Two propeller blades of a toy drone swing between a lower plate and this cap, which also provides their pivots.

Heights in mm above the arm, on the rotor axis:

- Lower plate: between 6.6 and 7.7, with 2.7 holes at ±6 from the axis.
- Central boss of the lower plate: 4.2 across, top at 8.7, with a pilot hole for one 1.4 x 4 screw, head 2.7 across.
- Blade roots: 1.8 thick, centred at 8.75, bore 2.7. They must swing freely however tight the screw is.
- Outward pull: 7 N per blade at full speed.
- When the drone is folded another arm passes overhead, so stay below 12.
- Blades can be replaced with a small screwdriver.
- 800,000 a year.

The cap is a single ABS moulding that draws straight up and down: an oblong plate 19.6 x 7.6 and 1.1 thick, a central boss and two posts.

The boss reaches down to 8.7 and stands on the lower one. That fixes the gap between the plates at 2.1 mm, so a 1.8 mm root keeps 0.15 above and below whatever the screw does.

The posts are 2.5 across and reach 6.8, 0.9 into the lower plate's holes. Even if a post carried its blade alone, as a cantilever, 7 N at 1.05 mm would give 7.4 N mm and about 5 MPa. Chamfered tips find the blades and the holes.

A recess 2.8 across goes through the full plate and sinks the screw's head almost flush, so the top stays at about 11. The head bears on the boss, which is 1.1 thick there. The top edge is rounded by 0.5.

The part in build123d (millimetres):

```python
"""Upper hub."""

import math
from build123d import *

DRAFT = 1
SMALL_CLEAR = 1.6
SMALL_RECESS = 2.8
HUB_LENGTH = 19.6
HUB_WIDTH = 7.6
HUB_BOSS_D = 4.2
HUB_PLATES = ((6.6, 7.7), (9.8, 10.9))
HUB_SEAM = 8.7
PIVOT_AT = 6
PIVOT_D = 2.5


def tan(angle):
    return math.tan(math.radians(angle))


def post(at, z0, z1, d, draft=DRAFT / 2):
    """A round boss or hole, d across at z0 and narrowing toward z1."""
    plane, height = Plane((*at, z0), z_dir=(0, 0, z1 - z0)), abs(z1 - z0)
    return Solid.make_cone(d / 2, d / 2 - height * tan(draft), height, plane) if draft else Solid.make_cylinder(d / 2, height, plane)


PIVOTS = ((PIVOT_AT, 0), (-PIVOT_AT, 0))

bottom, top = HUB_PLATES[1]
with BuildPart() as hub:
    with BuildSketch(Plane.XY.offset(bottom)):
        SlotOverall(HUB_LENGTH, HUB_WIDTH)
    extrude(amount=top - bottom)
    fillet(hub.edges().group_by(Axis.Z)[-1], 0.5)
    add([post((0, 0), bottom, HUB_SEAM, HUB_BOSS_D, 0), *(post(at, bottom, HUB_PLATES[0][0] + 0.2, PIVOT_D, 0) for at in PIVOTS)])
    chamfer(hub.edges().group_by(Axis.Z)[0], 0.3)
    with Locations((0, 0, top)):
        CounterBoreHole(SMALL_CLEAR / 2, SMALL_RECESS / 2, top - bottom)

result = hub.part
```
